A welding robot hangs under a level steel shelf that is welded to an upright carriage plate. Ribs on top of the shelf stop it from folding down.

- The shelf is 470 mm wide and reaches 420 mm out from the plate. The plate rises 430 mm above the shelf's top.
- A drive 190 mm across stands on the plate's centre line, and screw heads reach 182 mm to either side of it. At its narrowest, the plate ends 240 mm to either side.
- A fillet weld runs along the inner corner between shelf and plate.
- The robot weighs 2.6 kN with its equipment, centred 206 mm from the plate. Its shoulder drive can add 2.7 kN m for a moment.
- Two per machine, 400 a year.

Drive and screw heads keep the middle clear, so one rib goes near each side edge of the shelf. Each takes half the moment: (2.6 × 0.206 + 2.7) / 2 = 1.6 kN m.

The rib is a triangle of 12 mm S235, 400 mm along both legs. That stops 20 mm short of the shelf's front edge and 30 mm below the plate's top, which leaves room to carry the weld round the ends. At the plate the section is 380 mm deep. 1.6 kN m over 12 × 380² / 6 = 289,000 mm³ gives under 6 MPa, so the rib is there for stiffness.

The inner corner is cut off by 20 mm to clear the weld already lying there. The two tips end 30 mm wide, not sharp, because a sharp tip would burn away in welding. It is laser cut, with its edges broken by 0.25 mm.

The part in build123d (millimetres):

```python
"""Shelf rib, drawn lying flat: x runs out along the shelf from the plate's face, y up the plate from the shelf's top, z through the thickness."""

from build123d import *

UP = (0, 0, 1)
EDGE_BREAK = 0.25  # on the cut edges of plates too large to tumble
SHELF_RIB = (400, 400, 12)


def break_edges(piece, ends=0):
    """Chamfers the edges around the lowest and the highest face. `ends` is for folded sheets only and stays 0 here."""
    levels = piece.faces().filter_by(Plane.XY).group_by(Axis.Z)
    cut = [*levels[0], *levels[-1], *piece.faces().filter_by(lambda face: abs(face.area - ends) < 0.01)]
    chamfer({edge for face in cut for edge in face.outer_wire().edges()}, EDGE_BREAK)


def cut_plate(corners, thickness, radius=0):
    with BuildSketch() as blank:
        with BuildLine():
            Polyline(*corners, close=True)
        make_face()
        if radius:
            fillet(blank.vertices(), radius)
    extrude(blank.sketch, thickness, dir=UP)


length, height, thickness = SHELF_RIB
with BuildPart() as rib:
    cut_plate([(20, 0), (length, 0), (length, 30), (30, height), (0, height), (0, 20)], thickness)
    break_edges(rib)

result = rib.part
```
